Where a motor's encoder lead enters the rear cover, a small plastic cap has to be sealed to IP65. Datum: the middle of the cap's front edge, y rearward.

- Cap and flat pad: 28 mm wide, 17.2 mm long. Solid stops hold them 1.15 mm apart.
- Two 4.6 mm bosses stand up from the pad at (±8.5, 5.5). Their screws are the only ones, so the rear edge is 11.7 mm behind them and must not be lifted. Water can reach the screws.
- The pad has a window 13 x 4.8 mm with R1 corners, centred at (0, 11.5). A plug of 11.3 x 1.8 mm passes through it.
- Two posts fill x ±3.0 from y 4.7 to 8.9.
- The cover gets hot, about 100 °C.
- Quantity: 60,000 a year.

Solid rubber would push back hard enough to lift the cap's rear edge, so the seal is closed-cell silicone sponge, which also stands the heat. It is die-cut from 2 mm sheet and closes to 1.15 mm, a squeeze of 42%.

The outline follows the cap, 28 x 17.2 mm, with a web 3.1 mm wide all round. Water that runs down the screws would otherwise get in at the bosses, so a collar of the same width rings each 4.6 mm hole and joins the outer web.

The collars end 3.1 mm from the middle, just clear of the two posts. They overhang the front corners of the window, but at least 2.2 mm of their width still rests on the pad. Behind them the opening is wide enough for the plug.

The model, in FreeCAD:

```python
"""Cap gasket."""

import FreeCAD as App
import Part
from FreeCAD import Vector

GASKET_WEB = 3.1
SPONGE_T = 2  # free: the cap's rear rim overhangs the screws, and solid rubber would lift it
POST_D = 4.6
CAP_W = 28
CAP_AT = 59.5
CAP_L = 17.2
CAP_SCREW_X = 8.5
CAP_SCREW_AT = 65
CAP_SCREWS = [(side * CAP_SCREW_X, CAP_SCREW_AT - CAP_AT) for side in (-1, 1)]


def rounded_plate(width, length, radius, thickness):
    """A plate with rounded corners, centred on the cap."""
    plate = Part.makeBox(width, length, thickness, Vector(-width / 2, (CAP_L - length) / 2, 0))
    corners = [e for e in plate.Edges if e.BoundBox.ZLength > thickness / 2]
    return plate.makeFillet(radius, corners)


def cap_gasket(thickness):
    """It rings the cover's two bosses as well, so that water on the screws gets no further."""
    rim = rounded_plate(CAP_W, CAP_L, 0.6, thickness)
    opening = rounded_plate(CAP_W - 2 * GASKET_WEB, CAP_L - 2 * GASKET_WEB, 1, thickness)
    rings = []
    holes = []
    for x, y in CAP_SCREWS:
        centre = Vector(x, y, 0)
        ring = Part.makeCylinder(POST_D / 2 + GASKET_WEB, thickness, centre)
        # turn the cylinder's seam into the rim, away from the opening
        ring.rotate(centre, Vector(0, 0, 1), -90)
        rings.append(ring)
        holes.append(Part.makeCylinder(POST_D / 2, thickness, centre))
    sheet = rim.cut(opening).multiFuse(rings).removeSplitter()
    return sheet.cut(holes)


thickness = SPONGE_T

result = cap_gasket(thickness)
Part.show(result)
```
